Lower half of a shell that clamps a motor and its controller to a drone's arm tube, and carries a spray bar. 1,600 a year; rain, spray, vibration.

Datum: motor axis on the tube's axis. Inboard is minus.
- Tube: 35 mm outside, ends at +30. It has a 6 mm hole underneath at -42.
- The upper shell meets this one at the tube's axis, from -150 to +39, 60 mm wide. Its joint stands back 0.15 mm from the axis.
- M4 screws from below, 24 mm each side: at -143 and -57 for the controller's lid; at ±14 for the motor, in 7 mm metal sleeves that end 8.5 mm below the axis.
- Lamp lens at the end: 36 mm across, its 39 mm flange from +31.6 to +34.1, with a flat 18.4 mm below the axis.
- Spray stem at -105: head 23 mm across, top 30 mm below the axis, flat 10 mm inboard of its centre, one M5 screw from above. It mustn't turn.
- Thrust: 150 N upward, through the motor screws.

This many shells with so many seats call for injection moulding, in glass-filled nylon for stiffness. Everything draws up or down, the outer walls with 1° of draft, so the tool needs no slides.

The shell is a half sleeve, 3 mm thick, with a flange for the screws. Its joint stands back 0.15 mm from the axis, as the upper shell's does too, so the screws squeeze the tube before the halves meet. The motor bosses end at 8.8 mm, 0.3 mm past the sleeves. The gap between the shells closes by that much, and then the metal takes the preload.

Thrust pulls the screw heads up against the bosses and presses the shell on the tube. Four ribs, 2.2 mm thick, tie the flange to the sleeve. A peg in the tube's hole stops the pod from rolling.

Under -105 a cup takes the stem's head, 6 mm deep with 0.1 mm of play. Its flat keys the bar, so one screw is enough. Small holes drain the flange, the hollow keel under the motor and the well round the stem's screw. The screw and the stem's head close the well's M5 hole, so without a drain of its own water would stand in it 9.5 mm deep. This drain is a 3 mm hole at -93.5, on the centreline, straight down through the well's floor and past the edge of the stem's head. The head covers half of it and leaves a gap 1.5 mm wide; outside the hole, 1.9 mm of the cup's wall remains.

The part in CadQuery (millimetres):

```python
"""Pod lower. The clamp's other half, with the cup that carries the nozzle stem."""

import math

import cadquery as cq

CLEAR = {3: 3.4, 4: 4.3, 5: 5.5, 6: 6.6}  # clearance holes
DRAFT = 1
TUBE_D = 35
TUBE_END = 30
POD_IN = -150
POD_OUT = 26
POD_NOSE = 39
POD_W, POD_CORNER, POD_WALL = 60, 6, 3
POD_SLIT = 0.15  # each shell stands back by this much: tightened, they squeeze the tube and meet on their bosses
POD_SLEEVE_R, POD_NOSE_R = TUBE_D / 2 + POD_WALL, 22
POD_BOSS_D = 9.5
MOTOR_SCREWS = [(x, y) for x in (-14, 14) for y in (-24, 24)]
LID_SCREWS = [(x, y) for x in (-143, -57) for y in (-24, 24)]
LID_BOSS_END, MOTOR_BOSS_END = -6.8, -8.8  # where the screws' washers bear
LIMITER_D = 7
LIMITER_BOSS_D = 11.4
POD_DRAINS, POD_DRAIN_D = [(x, y) for x in (-100, 0) for y in (-24, 24)], 3
POD_RIBS, POD_RIB_T, POD_RIB_END = (-132, -76, -48, -36), 2.2, (12, -16)
POD_KEEL = (56, 30, -32)  # length, width, underside
PEG_X, PEG_D = -42, 6  # keeps the pod from turning on the tube
LAMP_BOARD_T = 1.6
LENS_D = 36
LENS_FLANGE_D = 39
LENS_FLANGE_T = 2.5
LENS_X, LENS_FLAT = TUBE_END + LAMP_BOARD_T, 18.4
STEM_X = -105
STEM_TOP = -30
STEM_CUP_D = 30
STEM_CUP_END = -36
STEM_HEAD_D = 23
STEM_KEY = 10
STEM_PLAY = 0.1
STEM_DRAIN_X = -93.5  # drains the well round the stem's screw, past the edge of the stem's head


def outline(points, plane="XZ"):
    """A closed sketch through the points."""
    return cq.Workplane(plane).polyline(points).close()


def pad(x0, x1, width, corner, z):
    """A rounded rectangle from x0 to x1 at height z."""
    sketch = cq.Sketch().rect(x1 - x0, width).vertices().fillet(corner)
    return cq.Workplane("XY", origin=((x0 + x1) / 2, 0, z)).placeSketch(sketch)


def discs(points, d, z=0):
    return cq.Workplane("XY", origin=(0, 0, z)).pushPoints(points).circle(d / 2)


LENS_SEAT = LENS_X + LENS_FLANGE_T + 0.1


def pod_bore(past=5):
    """Half the section of what the two shells close round: tube, lamp board and lens."""
    tube, flange, lens = TUBE_D / 2, LENS_FLANGE_D / 2 + 0.2, LENS_D / 2 + 0.2
    return outline([(POD_IN - past, 0), (POD_IN - past, tube), (LENS_X - 0.2, tube), (LENS_X - 0.1, flange), (LENS_SEAT, flange), (LENS_SEAT + 0.1, lens),
                    (POD_NOSE + past, lens), (POD_NOSE + past, 0)], "XY")


def pod_sleeve(start):
    return outline([(start, 0), (start + 0.7, POD_SLEEVE_R), (TUBE_END - 3, POD_SLEEVE_R), (TUBE_END - 1, POD_NOSE_R), (POD_NOSE - 0.8, POD_NOSE_R), (POD_NOSE, 0)], "XY")


def pod_lower_room(past=5):
    """The lower shell's bore, with a flat for the lens, and its two wells: the keel, and the room for the stem's screw."""
    length, width, under = POD_KEEL
    below_flat = cq.Workplane("XY", origin=(0, 0, -LENS_FLAT - 0.05)).box(400, 100, -10 * -1, centered=(True, True, False)).translate((0, 0, -10))
    return (
        pod_bore(past).revolve(360, (0, 0, 0), (1, 0, 0))
        .cut(below_flat)
        .union(pad(POD_WALL - length / 2, length / 2 - POD_WALL, width - 2 * POD_WALL, POD_CORNER - POD_WALL, 0).extrude(under + POD_WALL, taper=DRAFT))
        .union(discs([(STEM_X, 0)], STEM_HEAD_D + 1.5).extrude(STEM_TOP + POD_WALL, taper=DRAFT))
    )


length, width, under = POD_KEEL

half = [(POD_W / 2 - 1, -1), POD_RIB_END]
rib = (
    cq.Workplane("XY").rect(POD_RIB_T, POD_W).extrude(POD_RIB_END[1], taper=DRAFT)
    .intersect(outline(half + [(-y, z) for y, z in half[::-1]], "YZ").extrude(POD_RIB_T, both=True))
)

# the stem's seat: a round with one flat, all of it drafted
flat = STEM_X - STEM_KEY - STEM_PLAY
seat_end = STEM_TOP + STEM_CUP_END
flat_end = flat + STEM_CUP_END * math.tan(math.radians(DRAFT))
seat = (
    discs([(STEM_X, 0)], STEM_HEAD_D + 2 * STEM_PLAY, STEM_TOP).extrude(STEM_CUP_END, taper=-DRAFT)
    .intersect(
        outline([(flat, STEM_TOP), (STEM_X + STEM_CUP_D, STEM_TOP), (STEM_X + STEM_CUP_D, seat_end), (flat_end, seat_end)])
        .extrude(STEM_CUP_D, both=True)
    )
)

pod = (
    pad(POD_IN, POD_OUT, POD_W, POD_CORNER, -POD_SLIT).extrude(-POD_WALL, taper=DRAFT)
    .union(pod_sleeve(POD_IN + 0.2).revolve(180, (0, 0, 0), (-1, 0, 0)))
    .union(pad(-length / 2, length / 2, width, POD_CORNER, 0).extrude(under, taper=DRAFT))
    .union(discs([(STEM_X, 0)], STEM_CUP_D + 1).extrude(STEM_CUP_END, taper=DRAFT))
)
for points, d, end in ((LID_SCREWS, POD_BOSS_D, LID_BOSS_END), (MOTOR_SCREWS, LIMITER_BOSS_D, MOTOR_BOSS_END)):
    pod = pod.union(discs(points, d).extrude(end, taper=DRAFT))
for x in POD_RIBS:
    pod = pod.union(rib.translate((x, 0, 0)))

above_slit = cq.Workplane("XY", origin=(0, 0, -POD_SLIT)).box(400, 100, 10, centered=(True, True, False))
pod = (
    pod.cut(pod_lower_room())
    .cut(above_slit)
    .union(discs([(PEG_X, 0)], PEG_D - 0.3, -TUBE_D / 2 - 0.5).extrude(2.5))
    .cut(seat)
)
for points, d in ((LID_SCREWS, CLEAR[4]), (MOTOR_SCREWS, LIMITER_D + 0.2), ([(STEM_X, 0)], CLEAR[5]), ([(0, 0), (STEM_DRAIN_X, 0), *POD_DRAINS], POD_DRAIN_D)):
    pod = pod.cut(discs(points, d).extrude(STEM_CUP_END - 1))  # right through the cup's end

result = pod
```
